Both sides of an office and classroom screen are on show and should have a calm, matt, coloured surface. This part is that surface. It is glued to a flat card face 864.6 mm wide and 1,677.4 mm high. A metal frame then closes round the board and covers at least 5 mm of each edge. The frame's mouth is 12.4 mm, the card-faced board is 10.8 mm thick, and about 0.8 mm must stay free for glue and play. It gets brushed by hands and clothing, indoors only. Each screen takes twelve pieces, so 36,000 a year.

The mouth leaves 0.8 mm for two surfaces, so each can be 0.4 mm thick. I use polyester cloth: it is matt, it comes dyed on the roll, and the card behind it does all the structural work.

The main choice is whether to wrap it round the board or cut it flush. Wrapping means folding four edges and corners by hand on every board. The frame hides at least 5 mm all round, so a raw edge never shows and has nothing to catch on. The cloth is therefore a plain rectangle of the card's own size, 864.6 x 1,677.4 mm, cut on a flat bed and glued over its whole face.

CAD program (CadQuery, mm):

```python
"""Cloth."""

from math import cos, radians, sin
import cadquery as cq

HEIGHT, PITCH = 1803, 897  # floor to the corners' tops; hinge to hinge
UPRIGHT_FACE = 22
RAIL_FACE = 25
CHANNEL = 8
SLOT_IN = 5
CLOTH_T = 0.4
BOARD_TOP_PLAY = 1.5
GLUE_LINE = 1.5
PROUD = 0.5
BEAD_PITCH = 11.4
FOOT_T = 4
ARM_L = 80
ARM_SLOPE = 5
ARM_R = 16
BOSS_H = 20
SPACER_T = 6
WASHER_T = 0.5
CASTOR_H = 52
ARCH = ARM_L * sin(radians(ARM_SLOPE)) + (2 * ARM_R + FOOT_T) * (1 - cos(radians(ARM_SLOPE)))
FRAME_Z = CASTOR_H + WASHER_T + BOSS_H + FOOT_T + ARCH + SPACER_T  # underside of the bottom rail
FRAME_W, FRAME_H = PITCH - BEAD_PITCH + 2 * SLOT_IN, HEIGHT - PROUD - FRAME_Z
BOARD_W, BOARD_H = FRAME_W - 2 * (UPRIGHT_FACE - CHANNEL + GLUE_LINE), FRAME_H - 2 * (RAIL_FACE - CHANNEL) - BOARD_TOP_PLAY
thickness = CLOTH_T

result = cq.Workplane("XY").rect(BOARD_W, BOARD_H).extrude(thickness)
```
